- Holds the slats of a grille behind a thruster at an underwater robot's stern. Three strips carry each set of slats.
- Datum: the middle of the strip's foot, on a plate that leans 28 degrees from upright.
- Eight slats, 16 x 4 mm with rounded edges, cross the strip at a pitch of 22 mm. They are pushed in endways, and must lie level, edge on to the wash: tilted 28 degrees from the plate's normal.
- The plate has M4 threads 66 mm above and below the datum.
- The side wall's face is 11 mm from the outermost strip's screw line; a cover is 13 mm from the innermost.
- A mesh panel ends 101 mm below the datum.
- Load: the wash of a 600 N thruster, which the slats barely obstruct.
- Sea water, -5 to +30 °C.
- 120 a year in white, and 60 more in black.

Acetal square bar of 22 mm suits this: it does not corrode, hardly swells, and lets painted slats slide in without scratching them. The width just fills the room at the side wall. Each strip is sawn to 174 mm, which holds eight slats at their 22 mm pitch.

The slots are 16.4 x 4.2 mm, a little larger than the slats so that they pass through three strips in line. They lean 28 degrees in the strip, which brings the slats level on the leaning plate. A slot 4.2 mm wide and 22 deep is hard on a thin cutter, so it is milled half from each side. Its round ends suit the slats' edges, and 3.5 mm of bar remains above and below.

The two countersunk M4 holes lie midway between the outer slots, where almost 4 mm of material is left on each side. Sunk heads leave the face smooth.

The part in CadQuery (millimetres):

```python
"""Stern strip."""

import cadquery as cq

REAR_SLOPE = 28
BAR_PITCH = 22
STRIP = 22  # section of the white strips
STERN_BARS = 8
STERN_SCREWS_V = (-66, 66)
SLAT_W, SLAT_T = 16, 4  # the stern's bars lie edge on to the travel thrusters' wash
CLEARANCE = {3: 3.4, 4: 4.5, 5: 5.5, 6: 6.6, 8: 9, 10: 11, 12: 13.5, 16: 17.5}


def strip_length(bars):
    return bars * BAR_PITCH - 2


slat_slots = (
    cq.Workplane("YZ", origin=(0, 0, STRIP / 2))
    .rarray(BAR_PITCH, 1, STERN_BARS, 1)
    .slot2D(SLAT_W + 0.4, SLAT_T + 0.2, 90 + REAR_SLOPE)
    .extrude(STRIP / 2, both=True)
)

strip = (
    cq.Workplane("XY")
    .box(STRIP, strip_length(STERN_BARS), STRIP, centered=(True, True, False))
    .cut(slat_slots)
    .faces(">Z")
    .workplane(origin=(0, 0, STRIP))
    .pushPoints([(0, v) for v in STERN_SCREWS_V])
    .cskHole(CLEARANCE[4], 2.25 * 4, 90)
)

result = strip
```
